The hub of a 0.86 kg folding, flying robot (20 a year, indoors) joins these neighbours, in mm from the waist axis, x left, y back, z up: the torso's fork on that axis, arms 15 apart; pack links about y 17.7, z 22.6, 21.8 apart, on a pack that leans back by 16 degrees and folds forward by 90 from there, until its toes land on the front of the pelvis's lug, 5 from the pack's own axis; a leg yoke about y 48, z -16, arms 35.6 apart, joined by a bar at z -33.6 to -29.6 and swung back by up to 90 degrees by a 22.8 x 12.2 x 28.5 servo with its case bottom at x -11.2 and output left; wing frames on x ±17.4, screwed at (y, z) 31.5, 7.2; 24.5, 15.5; 32, 15.5; a controller box on z 20.8, screws at x ±13.4, y 47.7; and a removable skid under z -46.6, screws at x ±11, y 39. It houses a 28 x 24 x 60 battery, centred on y 22.5 with its bottom at z -55.6, and a temperature film. Each wing lifts 7.8 N at x 127, and the yoke rests against the pelvis with 0.3 N m.

Everything hangs on this piece, so I build it round the battery. It is an ABS filament print, stood on the mouth of the battery bay; supports come out through the bay and the servo pocket.

The body is 34.8 mm wide. Beside the battery the walls thin to between 1.1 and 1.7 mm, and the space in front and the lugs are hollow, because weight matters more here than stiffness. Up at the wing frames the side walls stay 6.4 mm thick: each wing brings 7.8 N x 110 mm = 0.86 N m, and every screw gets 4.4 mm of thread.

The yoke's bar lands on a flat at y 38, at least 13.6 mm below the hip axis, so 0.3 N m becomes 22 N at most and the servo can rest. The skid comes off for every battery change, so its screws go into brass inserts in 7 mm square bosses. A shaft open above and behind lets the battery's leads out.

CAD program (CadQuery, mm):

```python
"""Pelvis."""

import math
import cadquery as cq

X, Y, Z = cq.Vector(1, 0, 0), cq.Vector(0, 1, 0), cq.Vector(0, 0, 1)
HERE = cq.Location()
FAR = 200  # past every face of a piece


def seat(origin, z, x=None):
    """A place: z is a servo's output, or the way that a screw's head faces."""
    if x is None:
        x = Y if abs(z.x) > 0.9 else X
    return cq.Location(cq.Plane(origin, x, z))


def both(half):
    return (-half, half)


def sin(angle):
    return math.sin(math.radians(angle))


def cos(angle):
    return math.cos(math.radians(angle))


PILOT = 1.6
LEAD_IN = 0.3
PLAY = 0.3  # between faces that move past each other
ROD_SLEEVE, LUG_SLEEVE, LONG_SLEEVE = 3, 3.5, 5.5
BREAK = 0.8  # radius of outside corners
CASE_X = (-6, 16.8)
CASE_HALF = 6.1
TAB_X, TAB_Z, TAB_HOLES = (-10.7, 21.5), (17.6, 20), (-8.6, 19.4)
LEAD_Z, LEAD_HALF, LEAD_GROOVE = 3, 1.7, -8.6  # where the lead leaves the near end, and its groove in a closed pocket
SERVO_FIT = 0.15
CRADLE_HALF = 7.7
CRADLE_END = 23
POCKET_HALF, POCKET_START, POCKET_TOP, BOX_SKIN = 4.6, 3.5, 10, 1.6  # under and beyond the servo
TAB_SCREW = seat((TAB_HOLES[1], 0, TAB_Z[1]), Z)
PELVIS_HALF, PELVIS_BOTTOM, PELVIS_TOP = 17.4, -46.6, 20.8
HIP_STOP_Y, HIP_STOP_Z = 38, (-33.6, -27)  # the yoke's bar lies on this face and takes the yoke's 0.3 N m off the hip servo
PELVIS_BACK = 36.2
PELVIS_SIDE = [(-13.5, -20, 0.8), (9, PELVIS_BOTTOM), (PELVIS_BACK, PELVIS_BOTTOM), (PELVIS_BACK, -35.4), *((HIP_STOP_Y, z) for z in HIP_STOP_Z), (48, -23.7), (48, -9), (PELVIS_BACK, -6),
               (PELVIS_BACK, 11), (42, 15.5), (50.5, 15.5), (50.5, PELVIS_TOP), (25, PELVIS_TOP), (21.5, 15.5), (8.8, 6), (7.5, 0), (2, -10)]
CROTCH_FRONT = [(-PELVIS_HALF, FAR), (-PELVIS_HALF, -20), (-16, PELVIS_BOTTOM), (16, PELVIS_BOTTOM), (PELVIS_HALF, -20), (PELVIS_HALF, FAR)]
WAIST_LUG_HALF, WAIST_LUG = 7.2, [(-11.5, -19), (-5, 5, 4), (7, 9), (14, 8), (2, -14)]
RIB_GAP_HALF, RIB_GAP = 4, [(-13.5, -20), (-13.5, 6), (-4, 6), (-3, -3), (2, -10)]
LEAN = 16
PACK_PIVOT, PACK_LUG_HALF = (17.7, 22.6), 10
PACK_REST = 5  # from the pivot to the lug's front, where the pack's toes land when it is folded forward
PACK_LUG_FRAME = cq.Location((0, *PACK_PIVOT), (1, 0, 0), -LEAN)
PACK_LUG = [(-PACK_REST, -20), (-PACK_REST, 4.5, 4), (4, 5.5, 4), (9, -1), (7, -16), (-2, -24)]
BATTERY = (28, 24, 60)
BAY_Y = 22.5
BAY_FLOOR = -55.6
BAY = (both(BATTERY[0] / 2 + PLAY), (BAY_Y - BATTERY[1] / 2 - PLAY, BAY_Y + BATTERY[1] / 2 + PLAY), (BAY_FLOOR, BAY_FLOOR + BATTERY[2] + 0.4))
BAY_ROOM = [(-11.4, -20.3), (BAY[1][0], -45.4), (BAY[1][0], 0), (3.4, -11.2)]  # the pelvis is hollow in front of the battery
BAY_RELIEF_HALF, BAY_RELIEF = 15.8, [BAY_ROOM[0], (-2.6, -30), (33, -30), (33, 2), (13, 2), (3.4, -11.2)]  # and beside it
BAY_TAPER_Y, BAY_TAPER = (11, 33), [(-15.6, -30), (15.6, -30), (BAY[0][1], PELVIS_BOTTOM), (BAY[0][0], PELVIS_BOTTOM)]  # down to the bay's mouth
THERMISTOR, THERMISTOR_Z = (4, 0.5, 8), -2  # a film on the bay's rear wall
LEAD_SHAFT_HALF, LEAD_SHAFT = 11, [(18, 4), (BAY[1][1], 4), (PELVIS_BACK, 5.4), (55, 5.4), (55, 30), (25, 30), (25, 19.5), (18, 10)]  # open above and behind for the battery's plug
HIP_AXIS, HIP_SERVO_X, HIP_RISE = (48, -16), -11.2, 18  # the servo's long end points backward, and the yoke's bar lies under its cradle when it is swung back
HIP_SEAT = seat((HIP_SERVO_X, *HIP_AXIS), X, cq.Vector(0, cos(HIP_RISE), sin(HIP_RISE)))
LUG_ROOMS = [(both(WAIST_LUG_HALF - BOX_SKIN), [(3.4, -11.2), (2.8, -8), (2.8, 6), (7, 7.4), (12, 7.4), (12, -11.2)]),
             (both(PACK_LUG_HALF - BOX_SKIN), [(BAY[1][0], 0), (BAY[1][0], 8.4), (13.5, 19.8), (23, 19.8), (16.4, 10.6), (16.4, 0)]),
             ((BOX_SKIN - PELVIS_HALF, HIP_SERVO_X - BOX_SKIN), [(BAY_Y, -20), (45, -20), (45, -10), (BAY_Y, -5)])]
INSERT_D = 3.5
INSERT_LONG = 4
INSERT_BOSS = 7
SKID_INSERTS = [seat((x, 39, PELVIS_BOTTOM), -Z) for x in both(11)]
BOX_FLOOR = 2
BOX_SCREWS = [seat((x, 47.7, PELVIS_TOP + BOX_FLOOR), Z) for x in both(13.4)]
WAIST_SCREWS = [seat((s * (WAIST_LUG_HALF + LUG_SLEEVE), 0, 0), X * s) for s in (1, -1)]
WING_WEB = 3.6
FRAME_SCREWS = [seat((s * (PELVIS_HALF + WING_WEB), y, z), X * s) for s in (1, -1) for y, z in ((31.5, 7.2), (24.5, 15.5), (32, 15.5))]
HIP_IDLER = seat((-PELVIS_HALF - LONG_SLEEVE, *HIP_AXIS), -X)
PACK_LOW_SCREWS = [seat((s * (PACK_LUG_HALF + ROD_SLEEVE), *PACK_PIVOT), X * s) for s in (1, -1)]


def placed(body, places):
    """A copy of the body at each place."""
    return cq.Workplane().newObject([body.val().moved(p) for p in places])


def block(x, y, z, at=HERE):
    body = cq.Workplane(origin=(sum(x) / 2, sum(y) / 2, sum(z) / 2)).box(x[1] - x[0], y[1] - y[0], z[1] - z[0])
    return placed(body, [at])


def prism(axis, outline, span, at=HERE):
    """An outline of (u, v) or (u, v, corner radius), extruded along an axis."""
    length = span[1] - span[0]
    start = -span[1] if axis == "y" else span[0]
    base = cq.Workplane({"x": "YZ", "y": "XZ", "z": "XY"}[axis]).workplane(offset=start)
    body = base.polyline([p[:2] for p in outline]).close().extrude(length)
    for u, v, radius in (p for p in outline if len(p) == 3):
        middle = base.plane.toWorldCoords((u, v, length / 2)).toTuple()
        body = body.edges(cq.selectors.NearestToPointSelector(middle)).fillet(radius)
    return placed(body, [at])


def rounded(u, v, radius=BREAK):
    return [(u[0], v[0], radius), (u[1], v[0], radius), (u[1], v[1], radius), (u[0], v[1], radius)]


def holes(places, d, depth):
    """Holes down from each place."""
    return placed(cq.Workplane().circle(d / 2).extrude(-depth), places)


def pilots(screws, grip, length):
    """Pilot holes with a lead-in, for screws that pass through grip first."""
    r, end = PILOT / 2, length + 0.8
    body = (
        cq.Workplane("XZ")
        .polyline([(0, -grip), (r + LEAD_IN, -grip), (r, -grip - LEAD_IN), (r, -end), (0, -end)])
        .close()
        .revolve(360, (0, 0), (0, 1))
    )
    return placed(body, screws)


def servo_pocket(at, near):
    """Room for a servo, from near at its lead's end."""
    end, top = CASE_X[1] + SERVO_FIT, TAB_Z[0]
    return prism("y", [(near, 0), (end, 0), (end, top - LEAD_IN), (end + LEAD_IN, top), (near, top)], both(CASE_HALF + SERVO_FIT), at)


def lead_groove(at):
    """In the near wall of a closed pocket: the servo's lead slides down it."""
    return block((LEAD_GROOVE, CASE_X[0]), both(LEAD_HALF), (LEAD_Z - LEAD_HALF, TAB_Z[0]), at)


def wide_pocket(at):
    """Hollows the post beyond the servo, under a roof that narrows to a short bridge"""
    half = CASE_HALF + SERVO_FIT
    side = [(half, 0), (half, POCKET_TOP - half + POCKET_HALF), (POCKET_HALF, POCKET_TOP)]
    return prism("x", [(s * y, z) for s in (1, -1) for y, z in side[::s]], (POCKET_START, CRADLE_END - BOX_SKIN), at)


def make_pelvis():
    piece = (
        prism("x", PELVIS_SIDE, both(PELVIS_HALF))
        .union(cq.Workplane("YZ", origin=(-PELVIS_HALF, *HIP_AXIS)).circle(CRADLE_HALF - 0.1).extrude(PELVIS_HALF))
        .intersect(prism("y", CROTCH_FRONT, both(FAR)))
        .union(prism("x", WAIST_LUG, both(WAIST_LUG_HALF)))
        .cut(prism("x", RIB_GAP, both(RIB_GAP_HALF)))
        .union(prism("x", PACK_LUG, both(PACK_LUG_HALF), PACK_LUG_FRAME))
    )
    for at in SKID_INSERTS:
        piece = piece.union(prism("z", rounded(both(INSERT_BOSS / 2), both(INSERT_BOSS / 2)), (-INSERT_BOSS, 0), at))
    piece = piece.cut(holes(SKID_INSERTS, INSERT_D, INSERT_LONG + 1.5))
    # battery bay, open below
    piece = (
        piece.cut(block(*BAY))
        .cut(prism("x", BAY_ROOM, BAY[0]))
        .cut(prism("x", BAY_RELIEF, both(BAY_RELIEF_HALF)))
        .cut(prism("y", BAY_TAPER, BAY_TAPER_Y))
    )
    for span, outline in LUG_ROOMS:
        piece = piece.cut(prism("x", outline, span))
    piece = (
        piece.cut(block(both(THERMISTOR[0] / 2 + PLAY), (BAY[1][1], BAY[1][1] + PLAY), (THERMISTOR_Z - THERMISTOR[2] / 2, BAY[2][1])))
        .cut(prism("x", LEAD_SHAFT, both(LEAD_SHAFT_HALF)))
    )
    # cradle of the hip servo, with a window for its lead
    piece = (
        piece.union(block((-CRADLE_HALF, CRADLE_END), both(CRADLE_HALF), (-BOX_SKIN, TAB_Z[0]), HIP_SEAT))
        .cut(servo_pocket(HIP_SEAT, CASE_X[0] - SERVO_FIT))
        .cut(pilots([HIP_SEAT * TAB_SCREW], TAB_Z[1] - TAB_Z[0], 8))
        .cut(prism("z", rounded((TAB_X[0] - SERVO_FIT, FAR), both(CASE_HALF + SERVO_FIT)), (TAB_Z[0], FAR), HIP_SEAT))
        .cut(block((HIP_SERVO_X + TAB_Z[0], FAR), (PELVIS_BACK, FAR), (HIP_STOP_Z[1], 0)))
        .cut(wide_pocket(HIP_SEAT))
        .cut(lead_groove(HIP_SEAT))
        .cut(block((LEAD_GROOVE, CASE_X[0] + 1), (0, FAR / 12), (LEAD_Z - LEAD_HALF, LEAD_Z + LEAD_HALF), HIP_SEAT))
    )
    return (
        piece.cut(pilots([HIP_IDLER], LONG_SLEEVE, 10))
        .cut(pilots(WAIST_SCREWS, LUG_SLEEVE, 8))
        .cut(pilots(PACK_LOW_SCREWS, ROD_SLEEVE, 8))
        .cut(pilots(FRAME_SCREWS, WING_WEB, 8))
        .cut(pilots(BOX_SCREWS, BOX_FLOOR, 6))
    )


result = make_pelvis()
```
